- Job: one of two side stops that centre a wafer cassette's foot as it is set down.
- Datum: platform's top face and the machine's middle plane.
- Cassettes have feet 164 to 178 wide, so the guiding face must be settable from 82 to 89 out. It is set once per cassette make, with a hex key from above.
- Platform: two M3 threads, 105.5 out and 12 apart.
- Under the guiding face run a 4 mm high plate, out to 85.5, and a 3.5 mm wire, 91 out and 5 up to its centre. Neither may be touched.
- Load: sideways push of a 2 kg cassette, about 20 N.
- Clean room; 240 a year.

The guiding face has to move 7 mm while the plate and the wire beneath it stay put. So the cheek is a small bridge: a foot 18 mm wide clamps to the platform, and the face hangs out over an arch 11.5 mm deep and 7.5 mm high. That clears the top of the wire by 0.75 mm, and its side by the same at the innermost setting.

Two slots with 7 mm between end centres give the adjustment. They are widened to 8 mm for the washers and sunk 6 mm. Even at its inner end the sunk part lies over the solid foot, so the screws clamp metal to metal and don't bend the arch.

The top of the face has a 4 mm chamfer to lead the cassette in. Its full size is 29.5 x 24 x 13 mm.

It is milled from 6061 flat bar in two set-ups and anodised.

The part in build123d (millimetres):

```python
"""Seat cheek. Origin: on the platform's top, under the middle of the face that the cassette's foot slides down."""

from build123d import *

CLEAR = {3: 3.4, 4: 4.5, 5: 5.5, 6: 6.6}  # ISO 273 medium
CHEEK_ADJUST = 7
CHEEK_W = 29.5
CHEEK_L = 24
CHEEK_H = 13
CHEEK_LEAD = 4
CHEEK_ARCH = (11.5, 7.5)
CHEEK_SCREW_X, CHEEK_SCREW_Y, CHEEK_SINK_W, CHEEK_SINK = 23.5, 6, 8, 6  # from the middle of the cheek's face
CHEEK_SLOTS = [(CHEEK_SCREW_X - CHEEK_ADJUST / 2, j * CHEEK_SCREW_Y) for j in (-1, 1)]

arch_w, arch_h = CHEEK_ARCH
with BuildPart() as cheek:
    with BuildSketch(Plane.XZ):
        Polygon((arch_w, 0), (CHEEK_W, 0), (CHEEK_W, CHEEK_H), (CHEEK_LEAD, CHEEK_H), (0, CHEEK_H - CHEEK_LEAD), (0, arch_h), (arch_w, arch_h), align=None)
    extrude(amount=CHEEK_L / 2, both=True)
    for width, depth in ((CLEAR[3], CHEEK_H), (CHEEK_SINK_W, CHEEK_SINK)):
        with BuildSketch(Plane.XY.offset(CHEEK_H)):
            with Locations(*CHEEK_SLOTS):
                SlotCenterToCenter(CHEEK_ADJUST, width)
        extrude(amount=-depth, mode=Mode.SUBTRACT)

result = cheek.part
```
